A gearmotor stands upright across the open top of a robot's cast arm, with its output pointing down into the arm. I need the piece that it stands on.

Datum: the arm's top face, on the gearhead's axis; x along the arm.
- Four M5 threads in the arm at (±20, ±70).
- The gearhead's face is to stand 6 mm up. It has a 40 mm pilot, 3 mm high, and four M5 threads on a 52 mm circle, on the axes.
- A pulley starts 11 mm below the gearhead's face. Its belt pulls along x with up to 770 N, 24 mm below that face, and tracks badly if the shaft tilts.
- Belt tensioning: 3 mm either way along x.
- Free room: 40 mm toward −x, 45 mm toward +x, 85 mm to each side.

The gearmotor weighs 2.7 kg. Dry, under a cover. 400 a year.

A flat plate across the arm does it, cut by laser from S235, drilled and zinc plated. The question is how thick.

The belt pulls 21 mm below the plate's middle, so 770 N twists it with 16 N·m, half to each side. In 6 mm steel, 70 mm wide, the 40 mm between gearhead and screws twist by about 0.05°. A 3 mm plate would twist eight times as much, near 0.4°, and the belt would run hard against its flange.

At 70 × 158 mm the plate stays inside the free room, also when moved 3 mm. Its slots, 11.5 × 5.5 mm, give that travel. The 40.3 mm hole centres the gearhead by its pilot, and four 5.5 mm holes take its screws from below. Only 5 mm lie between plate and pulley, so those screws need low button heads.

CAD program (CadQuery, mm):

```python
"""Roll plate. Carries the gearhead, and slides on its slots to tension the belt."""

from math import cos, radians, sin
import cadquery as cq

PILOT_GAP = 0.15
CLEAR = {3: 3.4, 4: 4.5, 5: 5.5, 6: 6.6, 8: 9, 10: 11}


def polar(radius, angle):
    return radius * cos(radians(angle)), radius * sin(radians(angle))


def circle_of(diameter, count, start=0):
    return [polar(diameter / 2, start + 360 * k / count) for k in range(count)]


def grid(dx, dy, x=0, y=0):
    return [(x + i * dx / 2, y + j * dy / 2) for i in (-1, 1) for j in (-1, 1)]


GEARHEAD_PILOT = 40
GEARHEAD_HOLES = circle_of(52, 4)
MOUNT_L = 70
MOUNT_SLOT = 11.5
ROLL_PLATE_T = 6
ROLL_FOOT_Y = 70
MOUNT_PITCH, FOOT_EDGE = 40, 9


def roll_plate_blank():
    return (
        cq.Workplane("XY")
        .box(MOUNT_L, 2 * (ROLL_FOOT_Y + FOOT_EDGE), ROLL_PLATE_T, centered=(True, True, False))
        .edges("|Z")
        .fillet(6)
        .faces(">Z")
        .workplane(origin=(0, 0, ROLL_PLATE_T))
        .hole(GEARHEAD_PILOT + 2 * PILOT_GAP)
        .pushPoints(grid(MOUNT_PITCH, 2 * ROLL_FOOT_Y))
        .slot2D(MOUNT_SLOT, CLEAR[5])
        .cutThruAll()
    )


result = roll_plate_blank().pushPoints(GEARHEAD_HOLES).hole(CLEAR[5])
```
